Two of these wheels in a row take a small worm motor's drive to the sprocket that advances component tape by 4 mm a step. One design should do for both positions.

Datum: the lane's mid-plane and the wheel's axis.
- The walls are 4.2 mm either side of the mid-plane. On the right a fixed web comes up to 2.2 mm.
- The wheels turn on fixed steel axles of 3.94 mm, 24 mm apart.
- The worm has module 0.5, one start and a 6 mm pitch diameter. Its axis is 15 mm from the first wheel's, and up to 0.4 mm off the mid-plane.
- The second wheel carries the sprocket: 0.8 mm thick, bore 7.00 mm, centred 2.25 mm left of the mid-plane. It must not slip.
- Tooth load: about 35 N at stall.
- 1,800 a year.

The distances fix the gear: 24 mm between equal wheels, at module 0.5, means 48 teeth. They are straight, so that the wheel meshes both with its twin and with the worm. The worm's thread leans by 4.8°, so it bears on a point rather than a line. I accept that for short, slow steps. A face 3 mm wide also covers the worm's 0.4 mm offset.

The hub does the rest. It runs from 2.0 mm right to 4.05 mm left of the mid-plane, so web and wall hold the wheel in place with 0.35 mm of play and no washers. Its 7.03 mm outside is a press fit for the sprocket, which seats against a 9 mm collar that sets it at 2.25 mm. A 0.3 mm chamfer leads it on.

Brass runs well on the steel axle. Bore, seat and rim are turned in one chucking, and the teeth are then hobbed on the bore, so that sprocket and teeth run true to each other.

The model, in CadQuery:

```python
"""Index wheel. Two in a lane: the worm turns the first, and the sprocket is pressed on the second.
The wheel's axis is z, which points to the lane's left; z = 0 is the lane's mid-plane."""

import math
import cadquery as cq

LANE_GAP = 8.4
TAPE_HOLES_Y = -2.25
MODULE = 0.5
INDEX_TEETH = 48

GEAR_BORE = 4
GEAR_W = 3
PEEL_W = LANE_GAP - 0.3
WEB_T = 2
SPROCKET_T, SPROCKET_Y, SPROCKET_SEAT, SPROCKET_PRESS, SPROCKET_COLLAR = 0.8, -TAPE_HOLES_Y, 7, 0.03, 9
WHEEL_HUB = (WEB_T + 0.2 - LANE_GAP / 2, PEEL_W / 2)
LEAD_IN = 0.3
BACKLASH = 0.08


def gear_outline(teeth):
    """Involute teeth at 20 degrees, one of them on +x."""
    pitch_r = MODULE * teeth / 2
    base_r = pitch_r * math.cos(math.radians(20))

    def involute(r):
        angle = math.acos(min(base_r / r, 1))
        return math.tan(angle) - angle

    flank = [(r, (math.pi * MODULE / 2 - BACKLASH) / (2 * pitch_r) + involute(pitch_r) - involute(r)) for r in (pitch_r + MODULE * k for k in (-1.25, -0.5, 0.2, 1))]
    tooth = [(r, -a) for r, a in flank] + flank[::-1]
    return [(r * math.cos(a + k * math.tau / teeth), r * math.sin(a + k * math.tau / teeth)) for k in range(teeth) for r, a in tooth]


low, high = WHEEL_HUB
collar = cq.Workplane("XY").circle(SPROCKET_COLLAR / 2).extrude(SPROCKET_Y - SPROCKET_T / 2)
hub = cq.Workplane("XY", origin=(0, 0, low)).circle((SPROCKET_SEAT + SPROCKET_PRESS) / 2).extrude(high - low)

result = (
    cq.Workplane("XY")
    .polyline(gear_outline(INDEX_TEETH))
    .close()
    .extrude(GEAR_W / 2, both=True)
    .union(collar)
    .union(hub)
    .faces(">Z")
    .workplane(origin=(0, 0, high))
    .hole(GEAR_BORE)
    .faces(">Z")
    .edges()
    .chamfer(LEAD_IN)
)
```
